Design the arm that holds a welding torch beside a robot's tool axis. Use the robot's flange face as datum: z away from it, x toward the torch.

The bracket starts on a flat at x 32, which spans z 12 to 52 and is 33 wide, with M6 threads at z 24 and 42. It ends at the back of the torch clamp, x 100, z 82 to 116, where two M6 screws arrive through the clamp at z 90 and 108. Between them stands a force sensor, 88 across, from z 52 to 102, which nothing may touch.

The wrist can put 70 N m into it if the torch hits something. After a torch or clamp has been changed, the wire must point where it did before. The bracket's mass comes off a 4 kg payload. One per robot, 300 a year.

The sensor decides the shape: a foot below it, then an arm that leans outward round it. The foot ends at z 51, 1 mm under the sensor, and the arm stays more than 10 mm off its side.

I mill it from 6061-T6, 26 wide throughout, so the whole outline is cut in one plane. At z 82, where the clamp begins, the arm is 24 thick: 70,000 / (26 × 24² / 6) = 28 MPa, so a knock won't bend it. It thins to 18 at the top, and the inner corners have R12 and R20.

The foot's screws sit in deep 11 mm counterbores with 14 mm of metal under their heads, and are reached from the torch's side with the torch out.

Screws alone would let the torch shift in their clearance. Each bolted face therefore has two 4 mm dowel holes, set diagonally, so that parts go back to the same place.

CAD program (CadQuery, mm):

```python
"""Torch bracket."""

import cadquery as cq

CLEAR = {3: 3.4, 4: 4.5, 5: 5.5, 6: 6.6, 8: 9, 10: 11, 12: 13, 16: 17}  # clearance holes
PITCH = {3: 0.5, 4: 0.7, 5: 0.8, 6: 1, 8: 1.25, 10: 1.5, 12: 1.75, 16: 1.5, 22: 1.5, 50: 1.5}  # from M16 on: panel threads
ADAPTER_FLAT = 32
BRACKET_WIDTH, BRACKET_SCREWS, BRACKET_SEAT = 26, (24, 42), 14
BRACKET_OUTLINE = [(ADAPTER_FLAT, 15), (76, 15, 10), (100, 35, 3), (100, 116), (82, 116, 3), (74, 70, 20), (56, 51, 12), (ADAPTER_FLAT, 51)]
CLAMP_BACK = 100
CLAMP_SCREWS = (90, 108)
MOUNT_PIN = (4, 14)
MOUNT_PINS = ((8.5, -12), (-8.5, 12))


def outline(points, width):
    """A plate centred on XZ; a third number rounds that corner."""
    body = cq.Workplane("XZ").polyline([p[:2] for p in points]).close().extrude(width / 2, both=True)
    for x, z, size in (p for p in points if len(p) > 2):
        body = body.edges(cq.selectors.NearestToPointSelector((x, 0, z))).fillet(size)
    return body


def tapped(body, places, size, depth):
    """Blind threads, drilled three pitches deeper."""
    return body.pushPoints(places).cboreHole(size - PITCH[size], size, depth, depth + 3 * PITCH[size])


def mount_pins(screws):
    """Places (y, z) of the two dowels around a pair of screws."""
    return [(y, sum(screws) / 2 + z) for y, z in MOUNT_PINS]


MOUNT_HOLE = (MOUNT_PIN[0], MOUNT_PIN[1] / 2 + 1)

front = cq.Workplane("YZ", origin=(ADAPTER_FLAT, 0, 0))
back = cq.Workplane("YZ", origin=(CLAMP_BACK, 0, 0))

bracket = outline(BRACKET_OUTLINE, BRACKET_WIDTH)
bracket = (
    bracket.copyWorkplane(back)
    .pushPoints([(0, z) for z in BRACKET_SCREWS])
    .cboreHole(CLEAR[6], 11, CLAMP_BACK - ADAPTER_FLAT - BRACKET_SEAT, CLAMP_BACK - ADAPTER_FLAT)
)
bracket = tapped(bracket.copyWorkplane(back), [(0, z) for z in CLAMP_SCREWS], 6, 12)
bracket = bracket.copyWorkplane(back).pushPoints(mount_pins(CLAMP_SCREWS)).hole(*MOUNT_HOLE)
bracket = (
    bracket.copyWorkplane(front)
    .pushPoints(mount_pins(BRACKET_SCREWS))
    .circle(MOUNT_HOLE[0] / 2)
    .cutBlind(MOUNT_HOLE[1])
)

result = bracket
```
